Toiletries up to 20 kg stand on this panel, the bottom of a bathroom cabinet, where a leaking trap will sometimes wet it. It fits between sides 546 mm apart and runs from a cover strip, 3 mm behind the cabinet's front plane, to a 4 mm back panel at 441 mm; doors swing 20 mm above its underside, and a drain pipe comes down on the centre line 247.5 mm behind the front plane, with a trap about 80 mm wide that may hang below the panel and runs straight back to the wall. A base below it offers screws 4 mm thick that stand 15 mm proud, at 90 mm either side of the centre line (13 and 412 mm back) and at 234 mm either side (57 and 368 mm back); 2,000 are needed a year.

The trap decides the shape. A slot 100 mm wide starts 40 mm in front of the drain pipe and runs out at the rear edge, so the trap can hang through and run straight back to the wall. Its inner corners have a 20 mm radius, which suits a router and avoids a sharp notch.

The material is 18 mm plywood with a waterproof bond, its edges sealed by the primer under the paint, for its resistance to leaks; that leaves 2 mm under the doors. In front of the slot 204 mm of full width remains. If that strip alone carried 200 N at mid-span, it would sag 200 x 546³ / (48 x 6,000 x 99,400) = 1.1 mm.

Four 6 mm dowels in each end join it to the sides. The base screws get pilot holes 15 mm deep, so their points stay 3 mm below the upper face. Four more pilots in the rear edge hold the back panel, the inner two centred 20 mm from the slot.

The model, in CadQuery:

```python
"""Floor. x = 0 is the centre line, y = 0 lies 222.5 mm behind the cabinet's front plane, z = 0 is the underside."""

import math
import cadquery as cq

DRAIN_Y = 25
CAB_W = 582
CAB_D = 445
BOARD = 18
LIPPING = 3  # solid wood over the plywood's show edges
BACK_T = 4
PIPE_R = 20
TRAP_W, TRAP_Y = 100, DRAIN_Y - 40  # notch in floor and back for a 1-1/4 inch P-trap on a wall drain 18 to 20 inches high
BACK_SCREW_X = (-210, -70, 70, 210)
INNER_W, FRONT, WALL = CAB_W - 2 * BOARD, -CAB_D / 2, CAB_D / 2
PLY_FRONT, REAR = FRONT + LIPPING, WALL - BACK_T
DOWEL_D = 6
DOWEL_L = 30
DOWEL_IN_SIDE = 12
FLOOR_DOWEL_Y = (-192, -64, 64, 192)
BACK_SCREW = (16, 2.5)  # length, pilot
APRON_SCREW = (45, 2.8)
LEG_INSET = 2
BASEBOARD = 20  # the base's rear feet stand this far off the wall, for a 3/4 inch baseboard
LEG_X, LEG_Y, BASE_Y = CAB_W / 2 - LEG_INSET, (CAB_D - BASEBOARD) / 2 - LEG_INSET, -BASEBOARD / 2
APRON_H, APRON_INSET = 30, 1
APRON_T = 20
APRON_SCREW_X = (-90, 90)
BLOCK_L = 96
APRON_IN = APRON_INSET + APRON_T
LEFT, RIGHT = SIDES = -1, 1


def pilot(start, spots, screw, through):
    """Pilot hole for a screw that first passes through so much of another piece."""
    length, d = screw
    return start.pushPoints(spots).circle(d / 2).extrude(length - through)


FLOOR_DOWELS = [(y, BOARD / 2) for y in FLOOR_DOWEL_Y]
APRON_Y = LEG_Y - APRON_INSET - APRON_T / 2
IN_CORNER = BLOCK_L / 2 * math.sqrt(0.5)
BLOCK_X, BLOCK_Y = LEG_X - APRON_IN - IN_CORNER, LEG_Y - APRON_IN - IN_CORNER
LEG_BLOCKS = [(i * BLOCK_X, BASE_Y + j * BLOCK_Y) for i in SIDES for j in SIDES]
FLOOR_HOLES = [(x, BASE_Y + s * APRON_Y) for s in SIDES for x in APRON_SCREW_X] + LEG_BLOCKS

notch = (
    cq.Workplane("XY", origin=(0, TRAP_Y, 0))
    .box(TRAP_W, CAB_D, BOARD, centered=(True, False, False))
    .edges("|Z and <Y")
    .fillet(PIPE_R)
)

part = (
    cq.Workplane("XY", origin=(0, PLY_FRONT, 0))
    .box(INNER_W, REAR - PLY_FRONT, BOARD, centered=(True, False, False))
    .cut(notch)
    .cut(pilot(cq.Workplane("XY"), FLOOR_HOLES, APRON_SCREW, APRON_H))
    .cut(pilot(cq.Workplane("XZ", origin=(0, REAR, 0)), [(x, BOARD / 2) for x in BACK_SCREW_X], BACK_SCREW, BACK_T))
)

for s in SIDES:
    dowels = (
        cq.Workplane("YZ", origin=(s * INNER_W / 2, 0, 0))
        .pushPoints(FLOOR_DOWELS)
        .circle(DOWEL_D / 2)
        .extrude(-s * (DOWEL_L - DOWEL_IN_SIDE + 1))
    )
    part = part.cut(dowels)

result = part
```
